Two of these hold a fan's bearing housing in the centre of its air duct. At 30 fans a year that makes 60.

Each sits inside a stainless steel tube of 262 mm inside diameter, and their rear faces are 150 mm apart. The bearing housing is a sleeve of 119.95 mm diameter that slides through both, so their bores must line up closely. On the outer side of each plate a 200 mm flange is fastened: the housing's own at the rear, the motor carrier's at the front. Both flanges are 12 mm thick, with six 11 mm holes on a 176 mm circle.

The fan pushes along its axis with about 1 kN. The motor's reaction is up to 220 N·m. Mechanics pull the housing out to change bearings. Air, mist and dirt pass all round.

Alignment matters more than strength here. Welding two discs into a tube pulls them out of line, so their 120 mm bores are finished together, in one pass, after welding. The sleeve then slides through both with 0.05 mm of play.

The blank is a laser-cut disc of 304, the tube's own material. At 261.8 mm diameter it drops into the tube with 0.1 mm all round, ready to weld. Its bore is cut at 116 mm, not at the finished 120 mm that the program draws, so that the pass after welding has 2 mm a side to take off.

Six M10 threads match the flanges. They are in the plate itself, as nobody can hold a nut in the closed space between the two. The plate is 10 mm thick, which gives a full diameter of thread to an M10 × 25 screw through the 12 mm flange.

The screws are lightly loaded: 220 N·m on a radius of 88 mm, shared by six, is about 420 N each.

The part in OpenSCAD (millimetres):

```openscad
// Support plate.

$fn = 192;

core_r = 137;
core_t = 6;
core_plate_t = 10;
core_pcd = 176;
core_screws = 6;
sleeve_d = 120;

module bolt_circle(d, count, start = 0) {
    for (k = [0 : count - 1])
        rotate(start + 360 * k / count)
            translate([d / 2, 0])
                children();
}

linear_extrude(core_plate_t)
    difference() {
        circle(core_r - core_t - 0.1);
        circle(d = sleeve_d);
        bolt_circle(core_pcd, core_screws)
            circle(d = 10);
    }
```
